Needed: the link between a small planetary reducer and the shaft below it, inside a robot's column.

- Both shafts are 14 mm, upright and in line, since one machined housing locates both. Their ends are 2 mm apart. The lower one stands 24 mm above its shoulder, which is the datum.
- Each has a 5 × 5 × 20 mm parallel key that stands 2 mm out of the shaft. The keys face the same way.
- 6 N·m steady, 18 peak, reversing at every pick. The shafts must not shift along their axis or rattle.
- The reducer comes down from above, on to the piece already fitted to the lower shaft. After that the only access is an 8 mm hole in the column, 38 mm above the datum, on the side away from the keys.
- The column's bore is 50 mm.
- 150 a year.

The housing keeps the shafts in line, so nothing flexible is needed. A plain keyed sleeve is stiffer and cheaper. It is turned and reamed from C45, with the keyway broached right through.

It is 50 mm long: 24 for each shaft and the gap of 2. At 18 N·m the key pushes with 18 / 0.007 = 2.6 kN on 2 × 15 mm, or 86 MPa. Steel takes that reversing pressure without the keyway hammering wide.

The outside is 30 mm, well clear of the column's bore. That leaves 8 mm of wall for the set screws and 5.7 over the keyway.

One M5 set screw on each shaft, opposite the keys, stops rattle and creep. They are 12 and 38 mm up. The lower one is tightened on the bench; the upper one lines up with the column's hole. Both ends of the bore are chamfered, so the reducer's shaft finds its way in.

CAD program (FreeCAD, mm):

```python
"""Coupling. A keyed sleeve, set fast on each of its two shafts by a screw"""

import FreeCAD as App
import Part
from FreeCAD import Vector

LEAD = 0.5  # lead-in chamfers
COUPLING_D = 30
COUPLING_L = 50
KEY_W = 5
SHAFT_END_D = 14
COUPLING_SCREW_Z = (12, 38)


def chamfered(points):
    """An outline of (r, z); a third number chamfers that corner."""
    out = []
    for before, point, after in zip(points[-1:] + points, points, points[1:] + points[:1]):
        here = Vector(point[0], point[1], 0)
        if len(point) > 2:
            legs = [here + (Vector(other[0], other[1], 0) - here).normalize() * point[2] for other in (before, after)]
        else:
            legs = [here]
        out += [(p.x, p.y) for p in legs]
    return out


def half_section(points):
    """The sketch that a turned piece is revolved from."""
    outline = [Vector(r, 0, z) for r, z in chamfered(points)]
    return Part.Face(Part.makePolygon(outline + outline[:1]))


COUPLING = [(SHAFT_END_D / 2, 0, LEAD), (COUPLING_D / 2, 0, LEAD), (COUPLING_D / 2, COUPLING_L, LEAD), (SHAFT_END_D / 2, COUPLING_L, LEAD)]
KEYWAY_TO = SHAFT_END_D / 2 + 2.3  # DIN 6885

sleeve = half_section(COUPLING).revolve(Vector(0, 0, 0), Vector(0, 0, 1), 360)
sleeve = sleeve.cut(Part.makeBox(KEYWAY_TO, KEY_W, COUPLING_L, Vector(0, -KEY_W / 2, 0)))
for z in COUPLING_SCREW_Z:
    sleeve = sleeve.cut(Part.makeCylinder(5 / 2, COUPLING_D, Vector(0, 0, z), Vector(-1, 0, 0)))

result = sleeve.removeSplitter()
Part.show(result)
```
